Body of a robot's right hand. It holds four fingers with their actuators and the thumb's servo, and carries 3 kg.

Datum: the first wrist axis, at the middle of the hand; "out" is toward the fingertips.
- Wrist: flat plate 26 mm out, four M3 screws on a 31.5 mm circle. A rubber sleeve ends round a 52 mm neck there.
- Knuckles: one 3 mm pin through all fingers, 124 out and 3 toward the palm side. Fingers are 15 mm wide, at 30 and 11 mm to the thumb side and 8 and 27 to the other. A 2 mm link pin lies parallel, 3.8 toward the palm side and 3.2 toward the wrist from it.
- Finger actuators: 12 × 12 × 32 mm, 5.5 toward the hand's back from the knuckle pin, beginning 13 mm behind it. 200 N peak each.
- Thumb servo: 12 mm in diameter, 24 long, its axis along the hand, 19 to the palm side and 19 to the thumb side. The thumb's base swings 60° about it, between 33 and 100 mm out.
- A removable cover, 2 mm thick, closes the hand's back. Five 2.2 × 6.5 mm tapping screws hold it.
- 20 a year.

The hand is mostly pockets: four actuators, a servo, a wiring bay and the thumb's sweep, opening in different directions. Printing in PA12 makes them all in one piece. Milling would need a split body and many set-ups for 20 a year.

The fingers stand 19 mm apart in slots 15.6 mm wide, so walls of 3.4 mm are left between them. Those walls hold the knuckle pin. With two neighbouring fingers half bent and at full force on their tips, a wall carries about 320 N: 200 N from the actuator, and some 120 N because the finger's link pushes back on its own pin. On 3 × 3.4 mm that is 31 MPa, about 65% of the 48 MPa that PA12 bears. Toward both ends of the travel the actuator's pin slides outward in the finger's slot and gains leverage. At 200 N the wall would then carry some 450 N, or 44 MPa, with the fingers straight, and some 600 N, or 59 MPa, with them shut. That is too much, so the actuators' drivers must hold each finger's torque to its peak of 1.1 N m, which is 200 N on 5.5 mm. Shut fingers then load the wall with some 400 N, or 39 MPa. The holes of the knuckle pin and of the 2 mm link pin are to be tested.

Both pins run through the whole hand in reamed holes, so two pins hold four fingers. The actuators drop in from the hand's back and can be reached when the cover is off.

The wrist end has the 52 mm neck, 2.9 mm high, to which the sleeve is taped, and 4 mm holes, 8 deep, for threaded inserts. The thumb's servo sits in a round bore next to the wiring bay. The servo goes in from the wrist end, and its axis lies 26.9 mm from the hand's middle, just outside the neck's radius of 26 mm. So the bore breaks through the neck's edge and leaves a notch 12 mm wide and 5 mm deep under the sleeve. Once the servo and the thumb's leads are in, a 3 mm slice of 12 mm nylon rod, filed to the neck's round, closes the notch. It is bedded in polyurethane sealant, flush with the neck's end, and leaves the leads below free. The sleeve's tape then holds it in. Sealant alone would sink onto the leads, because the bore is hollow for 6.6 mm between the neck and the servo.

CAD program (build123d, mm):

```python
"""Right palm. The origin is the first wrist axis; the fingers point to -z, the hand's back to -x, and the thumb side is -y. The left palm is built first, with its back to +x, and mirrored."""

import math
from collections import namedtuple
from functools import cache
from types import SimpleNamespace as Sizes
from build123d import *

FAR = 400  # the distance that reach gives when it meets no surface
HAND = ((-136, -17, 15, -44, 41, 4.5, 0), (-110, -18, 19, -44, 41, 4.5, 0), (-80, -20, 24, -40, 39, 4, 0), (-55, -27, 28, -35, 35, 3.2, 0), (-38, -29, 29, -32, 32, 2.6, 0), (-29, -28, 28, -29, 29, 2.2, 0))
PITCH = {2: 0.4, 2.5: 0.45, 3: 0.5, 4: 0.7, 5: 0.8, 6: 1, 8: 1.25}
TIGHT = 0.02
WRIST = Sizes(name="Wrist", tongue=2.5, eye=5.5, block=7, offset=11, ear=5, pin=4, tight=TIGHT / 2, pins=(14, 22), lever=(18, 0), boss=4, lug=5.5, ball=8, ball_w=10, rim=11, bolt=3, bolt_long=14,
              anchor=(6, 136), neck=10, case_d=19, case_long=92, rod_d=5, rod_long=100, base=-26, base_t=5, base_x=18, base_pcd=31.5, base_m=3)
SQUARE = (30, 150, 210, 330)  # four screws that leave room for a web between them
KNUCKLE_X, KNUCKLE_Z, FINGER_PITCH, INDEX_Y = -3, -124, 19, -30
FINGER_W = 15
KNUCKLE_R = 8.5
PUSH = (5.5, 2.4)  # drive pin from the knuckle
LINK_ROOT = (-3.8, 3.2)
MICRO = Sizes(side=12, long=32, nose=13)  # finger actuator
THUMB_AXIS = (-19, -19, -61)
HAND_BACK_T, HAND_SCREW_Z = 2, -127
THUMB_BALL = 28
X, Y, Z = Vector(1, 0, 0), Vector(0, 1, 0), Vector(0, 0, 1)
CUT, KEEP = Mode.SUBTRACT, Mode.INTERSECT
Bore = namedtuple("Bore", "kind at along d depth")  # kind: drill, flat, bore, ream, tap, tap through


def outline(*corners):
    """A polygon of corners (u, v) or (u, v, radius)."""
    points, runs = [Vector(c[0], c[1]) for c in corners], []
    for k, (c, p) in enumerate(zip(corners, points)):
        if len(c) < 3:
            runs.append((p,))
            continue
        a, b = (points[k - 1] - p).normalized(), (points[(k + 1) % len(points)] - p).normalized()
        half = math.acos(a.dot(b)) / 2
        runs.append((p + a * (c[2] / math.tan(half)), p + (a + b).normalized() * (c[2] / math.sin(half) - c[2]), p + b * (c[2] / math.tan(half))))
    return closed(runs, lambda run: Edge.make_three_point_arc(*run))


def closed(runs, curve):
    edges = []
    for run, following in zip(runs, runs[1:] + runs[:1]):
        if len(run) > 1:
            edges.append(curve(run))
        if (run[-1] - following[0]).length > 1e-6:
            edges.append(Edge.make_line(run[-1], following[0]))
    return Face(Wire(edges))


def box(u0, u1, v0, v1, *radius):
    return outline((u0, v0, *radius), (u1, v0, *radius), (u1, v1, *radius), (u0, v1, *radius))


def disc(u, v, d):
    return Face(Wire.make_circle(d / 2, Plane((u, v, 0))))


def facing(face, way):
    return face if face.normal_at().dot(way) > 0 else -face


def side(x, face):
    """A sketch of (y, z) at x, which extrudes toward +x."""
    return facing(Plane.YZ.offset(x) * face, X)


def front(y, face):
    """A sketch of (x, z) at y, which extrudes toward +y."""
    return facing(Plane.XZ.offset(-y) * face, Y)


def top(z, face):
    """A sketch of (x, y) at z, which extrudes toward +z."""
    return facing(Plane.XY.offset(z) * face, Z)


def rod(at, along, d, long):
    return Solid.make_cylinder(d / 2, long, Plane(at, z_dir=along))


def circle(pcd, count, z=0, start=90):
    """Places on a bolt circle; count may list the angles."""
    angles = [start + 360 * k / count for k in range(count)] if isinstance(count, int) else count
    return [Vector(pcd / 2 * math.cos(math.radians(a)), pcd / 2 * math.sin(math.radians(a)), z) for a in angles]


def point(place, at=(0, 0, 0)):
    return (place * Location(Vector(at))).position


def heading(place, way):
    return point(place, way) - place.position


def bores(kind, places, along, d, depth):
    return [Bore(kind, Vector(p), Vector(along), d, depth) for p in places]


def moved(place, holes):
    return [h._replace(at=point(place, h.at), along=heading(place, h.along)) for h in holes]


def drilled(blank, holes, profile=None):
    """The blank with its holes."""
    with BuildPart() as piece:
        add(blank)
        for kinds in (("flat", "bore", "tap"), ("drill", "ream", "tap through")):
            if cutters := [rod(h.at - h.along * 0.2, h.along, h.d, h.depth + 0.2) for h in holes if h.kind in kinds]:
                add(cutters, mode=CUT)
        if cores := [rod(h.at, h.along, h.d - PITCH[h.d], h.depth + 2 * PITCH[h.d]) for h in holes if h.kind == "tap"]:
            add(cores, mode=CUT)
    part = piece.part
    part.blank, part.holes, part.profile = blank, list(holes), profile
    return part


AROUND = 32


def section(z, x0, x1, y0, y1, full=2, egg=0):
    """Points round a level section."""
    points = []
    for k in range(AROUND):
        c, s = math.cos(math.tau * (k + 3.5) / AROUND), math.sin(math.tau * (k + 3.5) / AROUND)
        r = (abs(c) ** full + abs(s) ** full) ** (-1 / full)
        points.append(Vector((x0 + x1) / 2 + (x1 - x0) / 2 * r * c * (1 + egg * r * s) / (1 + egg * egg / 2), (y0 + y1) / 2 + (y1 - y0) / 2 * r * s, z))
    return points


def hoop(points):
    return Edge.make_spline(points, periodic=True, parameters=list(range(len(points) + 1)))


def even(rows):
    """Rows at even steps, on curves that pass through the given ones and never overshoot them."""
    steps = [math.hypot(b[0] - a[0], max(abs(v - u) for u, v in zip(a[1:5], b[1:5]))) for a, b in zip(rows, rows[1:])]
    rates = [[(v - u) / h for u, v in zip(a, b)] for a, b, h in zip(rows, rows[1:], steps)]
    slopes = [rates[0], *([2 * p * q / (p + q) if p * q > 0 else 0 for p, q in zip(a, b)] for a, b in zip(rates, rates[1:])), rates[-1]]
    out, count = [], 2 * len(rows) + 2
    for i in range(count):
        s, k = i * sum(steps) / (count - 1), 0
        while k < len(steps) - 1 and s > steps[k]:
            s, k = s - steps[k], k + 1
        t, h = s / steps[k], steps[k]
        out.append([(1 + 2 * t) * (1 - t) ** 2 * a + t * (1 - t) ** 2 * h * p + t * t * (3 - 2 * t) * b + t * t * (t - 1) * h * q for a, b, p, q in zip(rows[k], rows[k + 1], slopes[k], slopes[k + 1])])
    return out


@cache
def body(rows, inset=0):
    """The smooth solid through the rows, or the one that lies so far under its surface."""
    grid, wires = [section(*r) for r in even(rows)], []
    for j, ring in enumerate(grid):
        below, above = grid[max(j - 1, 0)], grid[min(j + 1, len(grid) - 1)]
        points = [p - (ring[(k + 1) % AROUND] - ring[k - 1]).cross(above[k] - below[k]).normalized() * inset for k, p in enumerate(ring)]
        if j in (0, len(grid) - 1):
            level = sum(p.Z for p in points) / AROUND
            points = [Vector(p.X, p.Y, level) for p in points]
        wires.append(Wire(hoop(points)))
    return Solid.make_loft(wires)


def reach(solid, at, way):
    """How far the surface lies from a point inside."""
    at, way = Vector(at), Vector(way).normalized()
    return min((d for p, _ in solid.find_intersection_points(Axis(at, way)) if (d := (p - at).dot(way)) > 0), default=FAR)


PALM_NECK = 52


@cache
def finger_seat():
    """The room that a finger and its actuator take in the palm."""
    half, reach_x = MICRO.side / 2 + 0.1, KNUCKLE_R + 0.7
    with BuildPart(mode=Mode.PRIVATE) as room:
        extrude(front(-FINGER_W / 2 - 0.3, box(-30, reach_x, -30, reach_x)), FINGER_W + 0.6)
        extrude(front(-half, box(PUSH[0] - MICRO.side / 2, 40, MICRO.nose, MICRO.nose + MICRO.long + 0.2)), 2 * half)
        extrude(front(-4.8, box(PUSH[0] - 2.5, 40, 0, MICRO.nose + 1)), 9.6)
        extrude(front(-2, box(PUSH[0] - 2, 40, MICRO.nose + 1, MICRO.nose + MICRO.long + 9)), 4)
    return room.part


def knuckles():
    return [Pos(KNUCKLE_X, INDEX_Y + k * FINGER_PITCH, KNUCKLE_Z) for k in range(4)]


def knuckle_holes(y, long):
    return bores("ream", [(0, y, 0)], Y, 3, long) + bores("ream", [(LINK_ROOT[0], y, LINK_ROOT[1])], Y, 2, long)


@cache
def hand_screws():
    places = [(INDEX_Y + k * FINGER_PITCH, HAND_SCREW_Z) for k in range(4)] + [(12, -46)]
    return [Vector(round(reach(body(HAND), (0, y, z), X) - 1, 1), y, z) for y, z in places]


def thumb_sweep():
    """The room through which the thumb swings."""
    x, y, _ = THUMB_AXIS
    return Solid.extrude(top(-100, outline((x, y), (x + 16, y - 40), (x - 50, y - 50), (x - 40, y + 34))), Z * 67)


@cache
def make_left_palm():
    x, y, z = THUMB_AXIS
    with BuildPart() as palm:
        add(body(HAND, HAND_BACK_T + 0.1))
        extrude(side(-40, outline((-40.9, -140), (38, -140), (38, -60), (29.4, -38), (24.8, -28), (-24.8, -28), (-29.4, -38), (-40.9, -67))), 80, mode=KEEP)  # the hand back slides on over these flats
        extrude(top(WRIST.base - 2.9, disc(0, 0, PALM_NECK)), 2.9)
        extrude(top(WRIST.base - 8, disc(0, 0, PALM_NECK - 4)), 6)
        add(thumb_sweep(), mode=CUT)
        extrude(top(z, disc(x, y, 16)), 26)
        extrude(top(z, disc(x, y, 16)), -THUMB_BALL - 1, mode=CUT)
        extrude(top(z + 1.5, disc(x, y, 12.2)), 40, mode=CUT)  # thumb servo; it goes in through the neck's edge, and a slice of nylon rod closes the notch
        extrude(top(z, disc(x, y, 6.6)), 2, mode=CUT)
        add([place * finger_seat() for place in knuckles()], mode=CUT)
        extrude(side(-2, outline((-31, -75, 3), (29, -75, 3), (22, -52, 3), (-22, -52, 3))), 40, mode=CUT)  # wiring bay
        extrude(top(-56, disc(-15, 0, 6)), 30, mode=CUT)
        extrude(side(-18, disc(0, -58, 8)), 20, mode=CUT)
        add(rod((-15, 0, -31), Vector(x + 15, y), 4.5, 20), mode=CUT)  # for the thumb's leads
        add([rod(p, -Z, 4, 8) for p in circle(WRIST.base_pcd, [a + 90 for a in SQUARE], WRIST.base)], mode=CUT)
        add([rod(p + X, -X, 1.7, 8) for p in hand_screws()], mode=CUT)
    return drilled(palm.part, moved(Pos(KNUCKLE_X, 0, KNUCKLE_Z), knuckle_holes(-44, 86)))


piece = make_left_palm()

with BuildPart() as other:
    add(piece.mirror(Plane.YZ))

result = other.part
```
